On a sprung camera cart this part joins two suspension arms to a wheel, and sets the cart's ride height.

Datum: the lower pivot axis, fore and aft.
- Upper pivot: 115 mm above.
- At both pivots, sleeves are clamped by M8 screws on end faces 73.6 mm apart. The screws enter 16.5 mm at the lower pivot and 11.5 mm at the upper.
- Wheel axle: an M12 bolt, square to the pivots, at 80 N m. It must fit at 67.2 mm above the datum and at two more heights, each 25.4 mm higher. Crews move it often.
- A spacer bush with a 32 mm flange, and an 18 mm spigot 3 mm long, sits between wheel and part. The wheel's centre plane is 51.9 mm outboard of the pivots, and the bush takes up 5.9 mm beside a hub that reaches 35 mm inboard.
- At full bump, screw heads come within 10 mm of the pivot plane on the inboard side, from 125 mm up.
- Worst wheel load: 2 kN upward.
- Outdoors. 300 a year.

The hub and bush fix the outer face: 51.9 − 35 − 5.9 = 11 mm from the pivot plane. I make the block 22 mm thick, even about that plane, and 73.6 mm wide so that its ends are the sleeves' seats. It is milled from 6061-T6.

An M12 bolt at 80 N m pulls about 80 / (0.2 × 0.012) = 33 kN. Aluminium threads would wear when crews move it often, so each axle hole is tapped M16 × 1.5 for a steel thread insert. An 18 mm recess, 3.5 mm deep, takes the bush's spigot, which centres the wheel.

The highest axle hole is only 3 mm above the upper pivot. The pivot threads are blind and come in from the ends, so they stop short of it. Near the top the inner face steps back by 3.5 mm, to 7.5 mm from the pivots. Without that step it would strike the screw heads at full bump.

CAD program (build123d, mm):

```python
"""Upright. Carries the axle in one of three holes; from the lowest up, they leave 178, 152 or 127 between ground and deck. Origin on the lower pivot."""

import math
from typing import NamedTuple
from build123d import *

SIDES = (1, -1)  # the block's two ends, along Y
X = Vector(1, 0, 0)
Y = Vector(0, 1, 0)
PITCH = {3: 0.5, 4: 0.7, 5: 0.8, 6: 1, 8: 1.25, 10: 1.5, 12: 1.75, 16: 1.5, 20: 1.5}  # M16 and M20 are fine threads
LEAD = 0.5  # usual lead-in of a seat or thread
DEEP_CORNER = 8.5
DECK_T = 15
CLEARANCE, SAG = 178, 6  # under the deck with a 60 kg operator; empty it stands SAG higher, and with 200 kg 17 lower
DECK_Z = CLEARANCE + SAG + DECK_T
TRACK, CAMBER = 635, 1.3  # between the tyres' crowns, which lean in
TYRE_R = 254
AXLE_STEP = 25.4
AXLE_HOLES = 3
SPIGOT_D = 18
SPIGOT_L = 3
INSERT_D = 16
INSERT_SUNK = SPIGOT_L + 0.5


def swung(point, angle):
    """A point of a plane, turned about the origin."""
    c, s = math.cos(math.radians(angle)), math.sin(math.radians(angle))
    return point[0] * c - point[1] * s, point[0] * s + point[1] * c


def reach(start, offset, angle):
    u, v = swung(offset, angle)
    return start[0] + u, start[1] + v


LOWER_PIVOT = (190, DECK_Z - 9)
LOWER_L = 83
LOWER_DROOP = 3
ARM_HALF = 50
LEG_T = 10
UPRIGHT_PITCH, UPRIGHT_T, UPRIGHT_H, UPRIGHT_THREADS = 115, 22, 131, (57, 77)
UPRIGHT_STEP, UPRIGHT_STEP_Z = 3.5, (116, 122)  # its back clears the screw heads at full bump
BUSH_FLANGE = 1
END_PLAY = 0.2
JOURNAL_FLANGE = 2
JOURNAL_L = 13.5
LOWER_SCREW_L, UPPER_SCREW_L = 30, 25
HOST_HALF = ARM_HALF - LEG_T - BUSH_FLANGE - END_PLAY - JOURNAL_FLANGE
LOWER_OUTER = reach(LOWER_PIVOT, (LOWER_L, 0), -LOWER_DROOP)
WHEEL_CENTRE = reach((TRACK / 2, 2 * TYRE_R), (0, -TYRE_R), CAMBER)
AXLE_OUT, AXLE_UP = (round(v, 1) for v in swung((WHEEL_CENTRE[0] - LOWER_OUTER[0], WHEEL_CENTRE[1] - LOWER_OUTER[1]), -CAMBER))


class Drilling(NamedTuple):
    """A hole from its mouth along its way. kind: drill, flat, ream, bore or tap; step: diameter and depth of a wider mouth."""

    kind: str
    at: Vector
    way: Vector
    d: float
    depth: float
    through: bool = True
    step: tuple = ()
    lead: float = LEAD

    @property
    def core(self):
        return self.d - 0.2 if self.kind == "ream" else math.ceil(round(self.d - PITCH[self.d], 2) * 10) / 10

    @property
    def core_depth(self):
        return self.depth if self.through else self.depth + (1 if self.kind == "ream" else 2 * PITCH[self.d])


def hole(kind, at, way, d, depth, **more):
    return Drilling(kind, Vector(at), way, d, depth, **more)


def pivot_hole(x, side, z, depth, through=True):
    return hole("tap", (x, side * HOST_HALF, z), Y * -side, 8, depth, through=through, lead=0.3)


def outline(points, plane=Plane.XY, rounds=()):
    """A polygon; rounds: (corner's number, radius)."""
    with BuildSketch(plane) as sketch:
        Polygon(*points, align=None)
        for number, radius in rounds:
            fillet(sketch.vertices().sort_by_distance((*points[number], 0))[0], radius)
    return sketch.sketch


def sink(holes, far=0):
    """Cuts the holes, each with its lead-in; a blind thread or reamed hole runs on at its core size. far: the chamfer where a through hole comes out."""
    cutters = []
    for h in holes:
        stages = [*([h.step] if h.step else []), (h.d, h.depth)]
        if h.kind in ("tap", "ream") and not h.through:
            stages.append((h.core, h.core_depth))
        points, top = [(0, 0)] + [(stages[0][0] / 2 + h.lead, 0)] * bool(h.lead), h.lead
        for d, depth in stages:
            points, top = points + [(d / 2, top), (d / 2, depth)], depth
        if far and h.through:
            points[-1:] = [(h.d / 2, top - far), (h.d / 2 + far, top)]
        cutters.append(Plane(h.at, z_dir=h.way) * Solid.revolve(outline([*points, (0, top)], Plane.XZ).face(), 360, Axis.Z))
    add(cutters, mode=Mode.SUBTRACT)


def outermost(part, axis):
    levels = part.faces().filter_by(axis).group_by(axis)
    return levels[0] + levels[-1]


def rims(part, axis):
    """The outer edges of the two outermost faces along an axis."""
    return [edge for face in outermost(part, axis) for edge in face.outer_wire().edges()]


def upright_holes():
    screws = (0, LOWER_SCREW_L), (UPRIGHT_PITCH, UPPER_SCREW_L)
    return [*(hole("tap", (UPRIGHT_T / 2, 0, AXLE_UP + AXLE_STEP * k), -X, INSERT_D, UPRIGHT_T, step=(SPIGOT_D, INSERT_SUNK)) for k in range(AXLE_HOLES)),
            *(pivot_hole(0, s, z, length - JOURNAL_L + 2, through=False) for s in SIDES for z, length in screws),
            *(hole("tap", (-4, s * HOST_HALF, z), Y * -s, 5, 8, through=False) for s in SIDES for z in UPRIGHT_THREADS)]


half = UPRIGHT_T / 2
back = UPRIGHT_STEP - half
points = [(-half, 0), (half, 0), (half, UPRIGHT_H - 2), (half - 2, UPRIGHT_H), (back + 2, UPRIGHT_H), (back, UPRIGHT_H - 2), (back, UPRIGHT_STEP_Z[1]), (-half, UPRIGHT_STEP_Z[0])]
with BuildPart() as part:
    with BuildSketch(Plane.XZ):
        add(outline(points, rounds=[(6, DEEP_CORNER)]))
        Circle(half)
    extrude(amount=HOST_HALF, both=True)
    chamfer(rims(part, Axis.Y), LEAD)
    sink(upright_holes())

result = part.part
```
